- Purpose: to fill the space between an oven's hot chamber and the painted front panel round its mouth.
- Datum: chamber centre line, seen from the front.
- The space is 10 mm deep, between the front face of a steel hoop and the back of the panel.
- The chamber tube is 203 mm square here. Its front flange, 213 mm square with 1 mm corner radii, is already welded on, and this part is fitted from the front.
- Four ceramic spacers, 10 mm in diameter, cross the space at 124.5 mm to each side and 89 mm above and below centre. They are put in after this part.
- The surrounding insulation is 304 mm wide overall and ends 146.5 mm above centre. A panel lip lies 138.8 mm below centre.
- Chamber wall up to 250 °C. 600 pieces a year.

The space is 10 mm deep, so the board is 10 mm thick. Ceramic fibre takes the wall temperature, and a router cuts the frame from a sawn slab.

The opening follows the flange and not the tube. The frame has to pass over the 213 mm flange, so it is 215 mm square, with 3.5 mm corner radii that a small cutter leaves and that still clear the flange corners. The price is a 6 mm air gap round the tube. A frame in two halves could close up to the tube, but would add joints facing the panel.

Outside it measures 304 x 283.5 mm. It ends level with the insulation at the sides and top, and 1.8 mm above the panel lip.

Four 10.2 mm holes hold the spacers upright while the panel is offered up. Nearly 12 mm of board remains between each hole and the opening.

The model, in CadQuery:

```python
"""Front insulation, seen from the front.

The origin is the middle of the lower edge, on the face toward the hoop.
The chamber centre line is FRAME_DROP above it.
"""

import cadquery as cq

RECESS_H = 268
PANEL_SCREWS = [(x, z) for x in (-124.5, 124.5) for z in (-89, 89)]
FLANGE = 213
HOOP = 243
SPACER_D, SPACER_L = 10, 10  # between the front panel and the hot chamber
SLAB = 25
SIDE_SLAB = 30
FRAME_DROP = RECESS_H / 2 + 3
PACK_W = HOOP + 1 + 2 * SIDE_SLAB

opening = (
    cq.Workplane("XY", origin=(0, FRAME_DROP, 0))
    .rect(FLANGE + 2, FLANGE + 2)
    .extrude(SPACER_L)
    .edges("|Z")
    .fillet(3.5)
)
screws = (
    cq.Workplane("XY", origin=(0, FRAME_DROP, 0))
    .pushPoints(PANEL_SCREWS)
    .circle(SPACER_D / 2 + 0.1)
    .extrude(SPACER_L)
)

frame = (
    cq.Workplane("XY")
    .box(PACK_W, FRAME_DROP + HOOP / 2 + SLAB, SPACER_L, centered=(True, False, False))
    .cut(opening)
    .cut(screws)
)

result = frame
```
